Each of two latch hollows in a wafer box's door needs a cover, flush with the door's face; 400,000 a year. Origin on the port key's axis at the face, for the right hollow.

The hollow spans x -45 to 50.5 and y ±150.5, with outer corners of 18 mm radius, and is 18 mm deep. Its walls may be pierced or given lugs. A T key, made for an upright slot of 14 x 5.3 mm, enters at the origin, turns 90°, and then pulls outward with 50 N. Behind lies a rotating plate of 35 mm radius. Only two nubs on its rim arms reach 37.5 mm, and they sweep from 25° to -65° and from 205° to 115°. Its key socket (9.2 mm radius) and two finger holes (17 mm, at radius 22) rise to depth 2.8, and its rim arms to 7.7. The finger holes sweep from 45° to -45° and from 225° to 135°, and must stay reachable. Links, with tops at depth 15 between side ribs that stand 12 mm apart and rise to depth 10.1, slide past posts 5 mm thick at y ±55 and ±105 and must not lift. The cover comes off for washing, without screws.

The finger windows leave the key slot on an island that hangs from two bridges only 13 mm wide, and that island takes the 50 N. So I put the strength there. A ring 4.7 mm deep surrounds the slot behind the 2.5 mm plate, and a rib runs along each bridge to cross ribs at y ±36.5. Over that 73 mm span the moment is 50 × 73 / 4 = 910 N·mm, which gives about 21 MPa at the slot.

From the cross ribs the pull goes to the four nearest of eight snap hooks. Six hold in windows in the outer wall and two under lugs on the inner one. Each hook bends 0.8 mm over about 11.5 mm on the way in, a strain of 1.7 %, which suits polycarbonate. I take the antistatic grade, since this is an outer face of the door.

Two long ribs stand on the hollow's floor, and four short tubes round the posts keep the links down with 0.3 mm of play. Everything draws straight out of a two-part injection mould.

CAD program (CadQuery, mm):

```python
"""Latch cover. The origin lies on the key's axis. The slot takes the T key of SEMI E62, and ribs lead the key's pull to the four nearest hooks."""

import math

import cadquery as cq

DRAFT = 0.6
DOOR_W, DOOR_H, DOOR_R = 365, 307, 21
KEY_X, KEY_SLOT = 129, (5.3, 14)
RIB_T = 2.4
BARB = 0.8
DOOR_T = 3
FLOOR_Z = -18
PLATEAU = (168, 278, 7)
COVER_T, COVER_GAP, COVER_X = 2.5, 1, PLATEAU[0] / 2 + 0.8 - KEY_X
COVER_RIB, COVER_RIB_AT, ISLAND_R = 1.8, (42, 36.5), 11.4
HOOK_W, HOOK_T, HOOK_Z, HOOK_X, HOOK_Y, HOOK_LEAN = 10, 1.8, -14, 26, 45, 0.85
LUG = 1.8
TURN = 90
DISC_Z = -14.7
FINGER_R, FINGER_D = 22, 17
ARM_H = 7
GUIDE_Y = (55, 105)
GUIDE_D = 5


def rim_hooks():
    """Places of the right cover's outer hooks, about its key; x points out through the door's rim."""
    inset = DOOR_T + COVER_GAP
    return [*[cq.Location((DOOR_W / 2 - inset - KEY_X, y, 0)) for y in (HOOK_Y, -HOOK_Y)],
            *[cq.Location((x, way * (DOOR_H / 2 - inset), 0), (0, 0, 90 * way)) for x in (HOOK_X, -HOOK_X) for way in (1, -1)]]


def finger_slot():
    """The right finger slot, an arc about the key with round ends."""
    r, a = (FINGER_D + 1) / 2, math.radians(TURN / 2)
    inner, outer = FINGER_R - r, FINGER_R + r
    c, s = math.cos(a), math.sin(a)
    end = (FINGER_R * c - r * s, FINGER_R * s + r * c)
    return (
        cq.Workplane("XY", origin=(0, 0, -COVER_T - 1))
        .moveTo(outer * c, -outer * s)
        .threePointArc((outer, 0), (outer * c, outer * s))
        .threePointArc(end, (inner * c, inner * s))
        .threePointArc((inner, 0), (inner * c, -inner * s))
        .threePointArc((end[0], -end[1]), (outer * c, -outer * s))
        .close()
        .extrude(COVER_T + 2)
    )


INNER_X = PLATEAU[0] / 2 + LUG + HOOK_LEAN - KEY_X
INNER_HOOKS = [cq.Location((INNER_X, y, 0), (0, 0, 180)) for y in (HOOK_Y, -HOOK_Y)]

barb, (rib_x, rib_y) = HOOK_LEAN + BARB, COVER_RIB_AT
inset = DOOR_T + COVER_GAP

# plate
finger = finger_slot()
cover = (
    cq.Workplane("XY", origin=(COVER_X, 0, -COVER_T))
    .box(DOOR_W / 2 - inset - KEY_X - COVER_X, DOOR_H - 2 * inset, COVER_T, centered=(False, True, False))
    .edges("|Z and >X").fillet(DOOR_R - inset)
    .faces(">Z").workplane(origin=(0, 0, 0))
    .pushPoints([(INNER_X - LUG, HOOK_Y), (INNER_X - LUG, -HOOK_Y)])
    .rect(2 * LUG, HOOK_W + 4)
    .cutThruAll()
    .faces(">Z").workplane(origin=(0, 0, 0))
    .rect(*KEY_SLOT)
    .cutThruAll()
    .cut(finger)
    .cut(finger.mirror("YZ"))
)
openings = [edge for wire in cover.faces(">Z").val().innerWires() for edge in wire.Edges()]
cover = cover.newObject(openings).chamfer(0.8)

# long ribs, the left one open at the inner hooks
under = cq.Workplane("XY", origin=(0, 0, -COVER_T))
rib_l = 250
gap = 2 * (HOOK_Y - rib_y) - COVER_RIB - 0.4
gap_y0, gap_y1 = HOOK_Y - gap / 2, HOOK_Y + gap / 2
rib_h = FLOOR_Z + COVER_T
end_y = (gap_y1 + rib_l / 2) / 2
cover = (
    cover
    .union(under.center(rib_x, 0).rect(COVER_RIB, rib_l).extrude(rib_h, taper=DRAFT))
    .union(under.center(-rib_x, 0).rect(COVER_RIB, 2 * gap_y0).extrude(rib_h, taper=DRAFT))
    .union(
        under.pushPoints([(-rib_x, end_y), (-rib_x, -end_y)])
        .rect(COVER_RIB, rib_l / 2 - gap_y1)
        .extrude(rib_h, taper=DRAFT)
    )
)

# cross ribs
cover = cover.union(
    under.pushPoints([(0, rib_y), (0, -rib_y)]).rect(2 * rib_x, COVER_RIB).extrude(-7, taper=DRAFT)
)

# island around the key, with its rib
island_h = DISC_Z + ARM_H + 0.5 + COVER_T
island = (
    under.rect(RIB_T, 2 * rib_y).extrude(island_h, taper=DRAFT)
    .union(under.circle(ISLAND_R).extrude(island_h, taper=DRAFT))
    .cut(under.circle(ISLAND_R - COVER_RIB).extrude(island_h, taper=-DRAFT))
)
cover = cover.union(island)

# guide rings
guides = under.pushPoints([(0, way * y) for y in GUIDE_Y for way in (1, -1)])
rings = (
    guides.circle(GUIDE_D / 2 + 2.6).extrude(DISC_Z + COVER_T, taper=DRAFT)
    .cut(guides.circle(GUIDE_D / 2 + 0.8).extrude(DISC_Z + COVER_T, taper=-DRAFT))
)
cover = cover.union(rings)

# hooks
hook = (
    cq.Workplane("XZ")
    .polyline([(0.1, -1), (HOOK_LEAN - 0.1, HOOK_Z), (barb, HOOK_Z), (barb, HOOK_Z - 0.6), (0.2, HOOK_Z - 3.4), (-1, HOOK_Z - 3.4), (-HOOK_T, -1)])
    .close()
    .extrude(HOOK_W, both=True)
    .intersect(cq.Workplane("XY").rect(HOOK_W, HOOK_W).extrude(FLOOR_Z, taper=1))
)
for place in [*rim_hooks(), *INNER_HOOKS]:
    cover = cover.union(cq.Workplane(obj=hook.val().moved(place)))

result = cover
```
